Cables reach a robot's moving head through a drag chain. One part has to hold the chain's upper end and close the back of the head. Datum: x from the head's middle, b behind the motor plate's rear edge, z from that edge's two screws; mm.
- Motor plate: M3 x±12, z0, on b0.
- Head cover: inside x±45.3; its back opening runs from z-74 to the lid at z27.8 and ends at b2.
- Chain: comes in from the +x side and is screwed up from below against z23.4; M3 x15, b21 and b49. It is 46 wide, b12–58.
- Cable socket: snaps into a 2 mm panel, opening 10 wide × 18 high, at x36.5, z-30.
- Load: under 5 N from chain and cables, moving at 800 mm/s.
- 300 a year.

Closing the opening and holding the chain are both jobs for sheet, so one blank does them with one bend. The material is 2 mm DC01 steel, which also suits the snap-in socket. It is laser-cut, folded and powder-coated.

The upright part is 89.4 mm wide and leaves 0.6 mm to the cover on each side. Two screws hold it to the motor plate.

On the right, the sheet folds back into a shelf 43.7 mm wide that reaches b58, the chain's far side. With 5 N at its end, the moment at the bend is about 280 N·mm; over a section 43.7 x 2 mm that is 10 MPa. It needs no gusset.

The shelf's two free corners at b58 travel outside the head at up to 800 mm/s, where square ones can cut a hand. Both are rounded to a radius of 5 mm in the blank. The left one's curve ends at x6, 9 mm short of the chain's screws.

The chain hangs under the shelf. Clinch nuts on top take its screws, so the fitter works from below with one tool. Left of the shelf, the upright part carries on up to 0.5 mm below the lid.

The model, in OpenSCAD:

```openscad
/*
Chain bracket. Shuts the back of the head; the drag chain hangs under its shelf

x is as in the brief; y here is b + 56, and z here is the brief's z + 616.
*/

$fn = 96;
eps = 0.01;

SIDES = [-1, 1];
CLEAR_3 = 3.4;
CLINCH_HOLE_3 = 4.2;
THIN = 1.2;
HEAD_X = -7;
REAR_Y = 114;
BEAM_TOP = 505;
HEAD_W = 93;
HEAD_TOP = 645;
OVERHANG_BACK = 58;
OVERHANG_Z = [532, 542];
PLATE_W = HEAD_W - 2 * THIN - 0.2;
PLATE_TOP = 592;
HOUSING_H = 21;
HOUSING_TOP = PLATE_TOP + HOUSING_H;
MOTOR_BASE_T = 6;
BRACKET_T = 2;
MOTOR_BASE_BACK = OVERHANG_BACK - BRACKET_T;
BRACKET_SCREWS_X = [-12, 12];
LINK = 20;
CHAIN_H = 18;
CHAIN_W = 46;
CHAIN_FRONT = 68;
CHAIN_START = -182;
CHAIN_LINKS = [15, 9, 6];  // lower run, bend, upper run
CHAIN_Y = CHAIN_FRONT + CHAIN_W / 2;
CHAIN_Z = BEAM_TOP + THIN + CHAIN_H / 2;
CHAIN_RISE = LINK / sin(90 / CHAIN_LINKS[1]);
CHAIN_END = CHAIN_START + LINK * (CHAIN_LINKS[0] - CHAIN_LINKS[2]);
SHELF_Z = CHAIN_Z + CHAIN_RISE + CHAIN_H / 2;
CHAIN_SCREWS = [for (s = SIDES) [LINK / 2, s * 14]];
LOOM_SOCKET_HOLE = [18, 10];
HEAD_SOCKET_AT = [36.5, 586];

half = PLATE_W / 2 - 0.5;
shelf = CHAIN_END - HEAD_X - 4;
low = OVERHANG_Z[1];
high = HEAD_TOP - THIN - 0.5;
root = SHELF_Z - 6;

function unit(v) = v / norm(v);
function xy(c) = [c[0], c[1]];

// The arc that rounds the corner p between its neighbours a and b.
function arc(a, p, b, r) =
    let (
        u = unit(a - p),
        v = unit(b - p),
        h = acos(u * v) / 2,
        centre = p + unit(u + v) * r / sin(h),
        start = p + u * r / tan(h) - centre,
        from = atan2(start[1], start[0]),
        sweep = sign(cross(p - a, b - p)) * (180 - 2 * h),
        steps = ceil($fn * abs(sweep) / 360)
    )
    [for (i = [0 : steps]) centre + r * [cos(from + sweep * i / steps), sin(from + sweep * i / steps)]];

// A face from its corners [x, y], or [x, y, radius] where they are rounded.
module outline(corners) {
    n = len(corners);
    polygon([
        for (k = [0 : n - 1])
            let (c = corners[k], p = xy(c))
            each (len(c) > 2
                ? arc(xy(corners[(k + n - 1) % n]), p, xy(corners[(k + 1) % n]), c[2])
                : [p])
    ]);
}

module plate() {
    translate([0, OVERHANG_BACK, 0])
        rotate([90, 0, 0])
            linear_extrude(BRACKET_T)
                outline([
                    [-half, low, 2], [half, low, 2], [half, root],
                    [shelf - 3, root, 1], [shelf - 3, high, 1], [-half, high, 2]
                ]);
}

module folded_shelf() {
    intersection() {
        // section of the bent sheet
        translate([shelf - 1, 0, 0])
            rotate([90, 0, 90])
                linear_extrude(half - shelf + 2)
                    outline([
                        [REAR_Y, SHELF_Z + BRACKET_T],
                        [MOTOR_BASE_BACK, SHELF_Z + BRACKET_T, 2 * BRACKET_T],
                        [MOTOR_BASE_BACK, root - 2],
                        [OVERHANG_BACK, root - 2],
                        [OVERHANG_BACK, SHELF_Z, BRACKET_T],
                        [REAR_Y, SHELF_Z]
                    ]);
        // the shelf's free corners, which travel outside the head
        translate([0, 0, root - 3])
            linear_extrude(SHELF_Z + BRACKET_T - root + 4)
                outline([
                    [shelf, MOTOR_BASE_BACK - 1], [half, MOTOR_BASE_BACK - 1],
                    [half, REAR_Y, 5], [shelf, REAR_Y, 5]
                ]);
    }
}

difference() {
    union() {
        plate();
        folded_shelf();
    }

    // bracket screws
    for (x = BRACKET_SCREWS_X)
        translate([x, OVERHANG_BACK + eps, HOUSING_TOP + MOTOR_BASE_T / 2])
            rotate([90, 0, 0])
                cylinder(d = CLEAR_3, h = BRACKET_T + 2 * eps);

    // loom socket
    translate([HEAD_SOCKET_AT[0], OVERHANG_BACK - BRACKET_T / 2, HEAD_SOCKET_AT[1]])
        cube([LOOM_SOCKET_HOLE[1], BRACKET_T + 2 * eps, LOOM_SOCKET_HOLE[0]], center = true);

    // chain screws
    for (p = CHAIN_SCREWS)
        translate([CHAIN_END - HEAD_X + p[0], CHAIN_Y + p[1], SHELF_Z - eps])
            cylinder(d = CLINCH_HOLE_3, h = BRACKET_T + 2 * eps);
}
```
